This shaft turns at up to 1500 rpm in a servo motor and passes 25 N·m from the rotor to a belt pulley that pulls 900 N across it at −34.7 mm, with 450 N pushing to the rear; zero is the motor's mounting face and the rear is positive. From front to rear it carries a pulley with a 22 mm bore, a 6 × 6 × 40 key centred at −30 and an M6 end screw, clamped between −55.5, which is 0.5 mm beyond the shaft's end, and a stop at −6.5; a seal for Ø25 from −4.5 to 2.5; a 25 × 15 mm bearing from 7, fixed both ways; steel sheets from 33 to 123, whose punched Ø36 bores vary by ±0.05 and have a tang 5.9 mm wide and 2.7 deep, between two aluminium rings 4 mm thick, bored Ø35.97 and shrunk on; a 20 × 14 mm bearing from 144; and an encoder with a 1:10 taper bore, Ø8.985 at 167, and an M4 screw. The yearly need is 20,000.

Everything sits on one axis in steps, so the shaft is turned from C45 bar and ground where it fits.

- **Strength:** the sharpest notch near the front bearing is the Ø23.9 groove for its ring. There 900 N × 41.7 mm gives 28 MPa of bending, and 25 N·m adds 9 MPa of shear.
- **Pulley stop:** a step from Ø22 to Ø23.6. A 20° cone then rises to the Ø24.9 seal land, so the lip slides on unhurt and the bearing passes clear of the land.
- **Sheets:** bores that vary by ±0.05 can't hold on a smooth seat. The middle of the seat is turned to Ø36.01 as the blank for a straight knurl of 0.5 mm pitch, whose crests rise to Ø36.12 and so bite into every sheet, even one bored Ø36.05. A keyway 3 mm deep, open to the rear, takes the tangs.
- **Rings:** the seat's two ends are ground to Ø36.04, and a Ø39 collar stops the front ring.
- **Bearings:** both seats are ground slightly over size, so the inner rings can't creep.
- **Tail:** a 1:10 taper with an M4 thread centres the encoder without play.

The model, in OpenSCAD:

```openscad
// Shaft.

$fn = 96;
eps = 0.01;

FLANGE_T = 14;
HOUSING_L = 139;
SHIELD_T = 12;
HOUSING_AT = FLANGE_T;
SHIELD_AT = HOUSING_AT + HOUSING_L;
COVER_AT = SHIELD_AT + SHIELD_T;
LEAD_IN = 0.5;
PITCH = [[3, 0.5], [4, 0.7], [5, 0.8], [6, 1.0]];
FRONT_BEARING = [25, 52, 15];
FRONT_BEARING_AT = 7;
REAR_BEARING = [20, 47, 14];
REAR_BEARING_AT = 144;
SHAFT_GROOVE_D = 23.9;
SHAFT_GROOVE_W = 1.3;
STACK_AT = 33;
SHEETS = 180;
SHEET_T = 0.5;
STACK_L = SHEETS * SHEET_T;
CORE_BORE = 36;
BALANCE_T = 4;
SHAFT_D = 21.99;
SHAFT_OUT = 55;
SHOULDER_AT = -6.5;
END_THREAD_L = 18;
KEY = [6, 6, 40];
KEY_AT = -30;
KEYWAY_DEPTH = 3.5;
CORE_KEYWAY_DEPTH = 3;
// 25 h11: the bearing passes clear of it, and the cone starts inside the seal's lip
SEAL_LAND_D = 24.9;
SEAL_LAND_END = 3.5;
SEAL_CONE_D = 23.6;
SEAL_CONE_ANGLE = 20;
BEARING_FIT = 0.01;
CORE_FIT = 0.04;
FRONT_NECK_D = 31;
COLLAR_D = 39;
COLLAR_T = 2.5;
REAR_NECK_D = 27;
TAIL_D = 14;
TAPER_D = 9.2;
TAPER_L = 11;
TAPER = 0.1;
TAIL_THREAD_L = 9;
CORE_SEAT = [STACK_AT - BALANCE_T, STACK_AT + STACK_L + BALANCE_T + 1];  // its two ends are ground for the balance rings
KNURL_D = CORE_BORE + 0.01;
KNURL_SPAN = [STACK_AT, STACK_AT + STACK_L];
PULLEY_BORE = 22;

function lean(depth, angle) = depth * tan(angle);

module band(inner_d, outer_d, z0, z1) {
    rotate_extrude()
        translate([inner_d / 2, z0])
            square([(outer_d - inner_d) / 2, z1 - z0]);
}

// A blind tapped hole, down from z = 0: the thread, three more pitches of its core, and the drill's point.
module tapped(size, depth) {
    pitch = lookup(size, PITCH);
    core = (size - pitch) / 2;
    floor_z = -depth - 3 * pitch;
    rotate_extrude()
        polygon([
            [0, eps], [size / 2, eps], [size / 2, -depth],
            [core, -depth], [core, floor_z], [0, floor_z - lean(core, 20)]
        ]);
}

// A round-ended slot along z, cut outwards from y = floor_y.
module keyway(floor_y, at, length) {
    translate([0, floor_y, at])
        rotate([-90, 0, 0])
            linear_extrude(KEY[1])
                hull()
                    for (side = [-1, 1])
                        translate([0, side * (length - KEY[0]) / 2])
                            circle(d = KEY[0]);
}

FRONT_BEARING_END = FRONT_BEARING_AT + FRONT_BEARING[2];
REAR_BEARING_END = REAR_BEARING_AT + REAR_BEARING[2];

// The shaft's turned line, as [diameter, z], from the front end to the tail.
front = FRONT_BEARING[0] + BEARING_FIT;
rear = REAR_BEARING[0] + BEARING_FIT;
core_d = CORE_BORE + CORE_FIT;
collar = CORE_SEAT[0] - COLLAR_T;
rear_end = REAR_BEARING_END + 1;
cone_end = SHOULDER_AT + (SEAL_LAND_D - SEAL_CONE_D) / 2 / lean(1, SEAL_CONE_ANGLE);

function lead_in_first(d, z0, z1) = [[d - 2 * LEAD_IN, z0], [d, z0 + LEAD_IN], [d, z1]];
function lead_in_last(d, z0, z1) = [[d, z0], [d, z1 - LEAD_IN], [d - 2 * LEAD_IN, z1]];

shaft_corners = concat(
    lead_in_first(SHAFT_D, -SHAFT_OUT, SHOULDER_AT),
    [
        [SEAL_CONE_D, SHOULDER_AT],
        [SEAL_LAND_D, cone_end],
        [SEAL_LAND_D, SEAL_LAND_END],
        [front, SEAL_LAND_END + LEAD_IN],
        [front, FRONT_BEARING_END]
    ],
    lead_in_first(FRONT_NECK_D, FRONT_BEARING_END, collar),
    lead_in_first(COLLAR_D, collar, CORE_SEAT[0]),
    lead_in_last(core_d, CORE_SEAT[0], CORE_SEAT[1]),
    lead_in_last(REAR_NECK_D, CORE_SEAT[1], REAR_BEARING_AT),
    lead_in_last(rear, REAR_BEARING_AT, rear_end),
    lead_in_last(TAIL_D, rear_end, COVER_AT),
    [[TAPER_D, COVER_AT], [TAPER_D - TAPER * TAPER_L, COVER_AT + TAPER_L]]
);

CORE_KEYWAY = [STACK_AT, CORE_SEAT[1] + 1];  // middles of its round ends

tail = COVER_AT + TAPER_L;

difference() {
    rotate_extrude()
        polygon(concat(
            [[0, -SHAFT_OUT]],
            [for (c = shaft_corners) [c[0] / 2, c[1]]],
            [[0, tail]]
        ));
    band(SHAFT_GROOVE_D, COLLAR_D, FRONT_BEARING_AT - SHAFT_GROOVE_W, FRONT_BEARING_AT);
    band(KNURL_D, COLLAR_D, KNURL_SPAN[0], KNURL_SPAN[1]);
    // Keyways for the pulley and for the tangs of the rotor sheets
    keyway(PULLEY_BORE / 2 - KEYWAY_DEPTH, KEY_AT, KEY[2]);
    keyway(CORE_BORE / 2 - CORE_KEYWAY_DEPTH,
           (CORE_KEYWAY[0] + CORE_KEYWAY[1]) / 2,
           CORE_KEYWAY[1] - CORE_KEYWAY[0] + KEY[0]);
    translate([0, 0, -SHAFT_OUT])
        rotate([180, 0, 0])
            tapped(6, END_THREAD_L);
    translate([0, 0, tail])
        tapped(4, TAIL_THREAD_L);
}
```
